The rear plate of a 10.4 inch screen on a robot's mast. It joins the display panel to the mast's bracket.
- Datum: the middle of the lit area, x to the robot's left, y up.
- In front, the panel lies flat against it. Panel and bezel share M2.5 through-screws at x -120 and 111, y -87 and 80. The bezel spans x -127 to 117, y -94 to 87.
- Behind, the mast bracket has M3 clearance holes at x ±12, y -39 and 21. It is 52 mm wide.
- Also behind, a controller box, 80 × 50 mm, is centred at (76, -45), with M3 clearance holes at (76, -15) and (76, -75). A flat lead from the panel enters its back and needs an 8 × 30 mm opening.
- The backlight's lead passes at (-90, -20), in a bush for a 10 mm hole.
- Worst push: 30 N on the screen's edge.
- Quantity: five a year.

The panel needs a flat bed, so nothing may stand out in front. I use 2 mm 5052, laser-cut to the bezel's 244 × 181 mm, with six press-in M3 studs pointing to the rear. They end flush in front, and bracket and controller go on with nuts from behind, where there is room for a spanner.

A push of 30 N at the far edge acts 101 mm from the bracket's side. That is 3 N m on a section 181 mm high and 2 mm thick, or 25 MPa on average. Even three times that beside the bracket stays below the alloy's yield.

The flat lead's slot sits under the controller box, which hides and protects it. A round 10 mm hole takes the backlight's bush, which keeps the lead off the cut edge. The lower edge has a tongue 135 mm wide that stands 7 mm down. The plate is tumbled and left bare.

The part in build123d (millimetres):

```python
"""Screen back."""

from build123d import *

ADD = Mode.ADD
CUT = Mode.SUBTRACT
SIDES = (1, -1)


def corners(dx, dy, x=0, y=0):
    """Four places, dx by dy apart, about (x, y)."""
    return [(x + i * dx / 2, y + j * dy / 2) for j in SIDES for i in SIDES]


CLEAR = {1.6: 1.8, 2: 2.4, 2.2: 2.5, 2.5: 2.9, 3: 3.4, 4: 4.5, 5: 5.5, 6: 6.6}  # clearance holes, by screw size
SHEET = 2
STUD_HOLE = 3
PLUG_HOLE = 10
SCREEN_X = (-127, 117)
SCREEN_Y = (-94, 87)
SCREEN_SCREWS = [(x, y) for x in (-120, 111) for y in (-87, 80)]
BRACKET_STUDS = corners(24, 60, 0, -9)
CONTROLLER_AT = (76, -45)
CONTROLLER_STUDS = [(0, 30), (0, -30)]
BACKLIGHT_AT = (-90, -20)


def holes(d, places, z0=-1, z1=30, mode=CUT):
    """Upright holes, or bosses, from z0 to z1."""
    with Locations(*[(x, y, (z0 + z1) / 2) for x, y in places]):
        Cylinder(d / 2, abs(z1 - z0), mode=mode)


def slab(size, z0, z1, radius, centre=(0, 0), mode=ADD, plane=Plane.XY):
    """A rectangle with round corners, extruded."""
    with BuildSketch(plane.offset(z0)) as outline:
        with Locations(centre):
            RectangleRounded(*size, radius)
    extrude(outline.sketch, z1 - z0, dir=plane.z_dir, mode=mode)


def shifted(places, centre):
    return [(x + centre[0], y + centre[1]) for x, y in places]


SCREEN_SIZE = (SCREEN_X[1] - SCREEN_X[0], SCREEN_Y[1] - SCREEN_Y[0])
SCREEN_MIDDLE = (sum(SCREEN_X) / 2, sum(SCREEN_Y) / 2)
SCREEN_STUDS = BRACKET_STUDS + shifted(CONTROLLER_STUDS, CONTROLLER_AT)

with BuildPart() as back:
    slab(SCREEN_SIZE, 0, SHEET, 3, SCREEN_MIDDLE)
    slab((135, 14), 0, SHEET, 2, (0, SCREEN_Y[0]))  # tongue
    holes(CLEAR[2.5], SCREEN_SCREWS)
    holes(STUD_HOLE, SCREEN_STUDS)
    slab((8, 30), -1, 3, 3, CONTROLLER_AT, CUT)  # way for the panel's flat lead
    holes(PLUG_HOLE, [BACKLIGHT_AT])

result = back.part
```
